- Guides a robot's 9.6 kg battery as it slides in from the back, and keeps it from shifting sideways.
- It lies on a flat steel plate. Datum: the middle of the plate's rear edge; distances run forward.
- Battery: 200 wide, 230 long, on two runners 24 wide and 6 high, 62 mm either side of the middle. Its front face stops at 227 mm.
- Screws pass down through this area into parts under the plate. M8: ±36.3 and ±87.8 mm across, at 15.7 and 77.2. M6: ±20 across, at 143.2 and 221.7. Their heads are up to 4.4 mm high.
- A bracket ahead of the battery is held by M4 screws from below, ±30 across, at 244.4. Its foot ends at 255.4.
- At the rear a cover's side walls stand 207.8 mm apart.
- Side load in a hard stop at a grip of 0.5: 47 N.
- Yearly need: 40.

The battery needs a smooth floor and two low walls, so one channel does the job: 1.9 mm aluminium sheet, laser cut and bent twice. The plate below carries the weight, and 47 N on a wall is little, so thicker sheet would only add mass.

Inside it is 202 mm wide, which leaves the battery 1 mm a side. Outside it is 205.8, which fits between the cover's walls. The sides are 24 mm high, enough to steer the battery by its body above the 6 mm runners.

The tray has no screws of its own. Fourteen holes let the plate's screws through, and the M6 and M8 heads clamp it. The heads stand between and beside the runners, 1.6 mm or more under the battery. The channel is 255.4 mm long, so it also lies under the bracket's foot.

The model, in build123d:

```python
"""Battery tray. A channel that the battery slides along, in from the back.

Here y runs backward, and the plate's rear edge lies at y = 297.4; z = 0 is the plate's top.
"""

from build123d import *

WHEEL_R = 64
WHEELBASE = 230
AXLE_Y = WHEELBASE / 2
THIN, THICK, PLATE = 1.9, 3.04, 4.76  # stock sheet
BEND_R = {THIN: 2, THICK: 4, PLATE: 5}
CLEAR = {3: 3.4, 4: 4.5, 5: 5.5, 6: 6.6, 8: 8.4}
BLOCK = 63.5
PACKER_T = 19.05
LUG_W = 12.7
BLOCK_TOP = WHEEL_R + BLOCK / 2
PLATE_Z = BLOCK_TOP + PACKER_T
BUSH = (18, 17, 24, 1)
LUG_Y = BLOCK / 2 + BUSH[3] + 0.15 + LUG_W / 2
LUG_SCREW_X = 20
BATTERY = (200, 230, 158)
BATTERY_Y = 185
BATTERY_PLAY = 1
BATTERY_RIM = 24
STRAP_FOOT = 143
STRAP_SCREW = (132, 30)
PAD_T = 5
PAD_SQUEEZE = 1.6
TAIL_Y = BATTERY_Y + BATTERY[1] / 2 + PAD_T - PAD_SQUEEZE
PLATE_TAIL_Y = TAIL_Y - 6
CASTOR_X = 62
CASTOR_Y = 251
CASTOR_HOLES = (61.5, 51.5)
SIDES = (-1, 1)
Y = Vector(0, 1, 0)
Z = Vector(0, 0, 1)


def corners(x, y):
    return [(i * x, j * y) for i in SIDES for j in SIDES]


def both_sides(half):
    return [(-x, *rest) for x, *rest in half[::-1]] + list(half)


def shifted(line, by):
    """The open polyline, moved to its right."""
    points = [Vector(p) for p in line]
    normals = [(b - a).normalized().cross(Z) for a, b in zip(points, points[1:])]
    moved = [p + (m + n) * (by / (1 + m.dot(n))) for p, m, n in zip(points, [normals[0], *normals], [*normals, normals[-1]])]
    return [(p.X, p.Y) for p in moved]


def bore(places, d, deep):
    """Round holes that run down each place's z, and as far up."""
    with Locations(*places):
        Hole(d / 2, deep)


def folded(path, t):
    """The section of a sheet that lies to the left of path, with a bend at each corner."""
    other = shifted(path, -t)
    with BuildSketch() as section:
        Polygon(*path, *other[::-1], align=None)
        for a, b, c, twin in zip(path, path[1:], path[2:], other[1:]):
            left = (Vector(b) - Vector(a)).cross(Vector(c) - Vector(b)).Z > 0
            for point, outside in ((b, left), (twin, not left)):
                fillet(section.vertices().sort_by_distance(point)[0], BEND_R[t] + t * outside)
    return section.sketch


def flat_xy(places):
    return [(p.position.X, p.position.Y) for p in places]


CASTOR_Z = PLATE_Z - THICK  # of the castors, which the M8 screws hold under the plate
CASTORS = [Pos(side * CASTOR_X, CASTOR_Y, CASTOR_Z) * Rot(0, 0, 90) for side in SIDES]
CASTOR_BOLTS = corners(CASTOR_HOLES[0] / 2, CASTOR_HOLES[1] / 2)
CASTOR_SCREWS = flat_xy([castor * Pos(p) for castor in CASTORS for p in CASTOR_BOLTS])
LUG_SCREWS = [(x, AXLE_Y + y) for x, y in corners(LUG_SCREW_X, LUG_Y)]
STRAP_SCREWS = both_sides([(STRAP_SCREW[1], BATTERY_Y - STRAP_SCREW[0])])

x, front = BATTERY[0] / 2 + BATTERY_PLAY + THIN, BATTERY_Y - STRAP_FOOT
with BuildPart() as tray:
    extrude(Plane.XZ.offset(-front) * folded(both_sides([(x, 0), (x, BATTERY_RIM)]), THIN), PLATE_TAIL_Y - front, Y)
    for d, points in ((4, STRAP_SCREWS), (6, LUG_SCREWS), (8, CASTOR_SCREWS)):
        bore(points, CLEAR[d], THIN)

result = tray.part
```
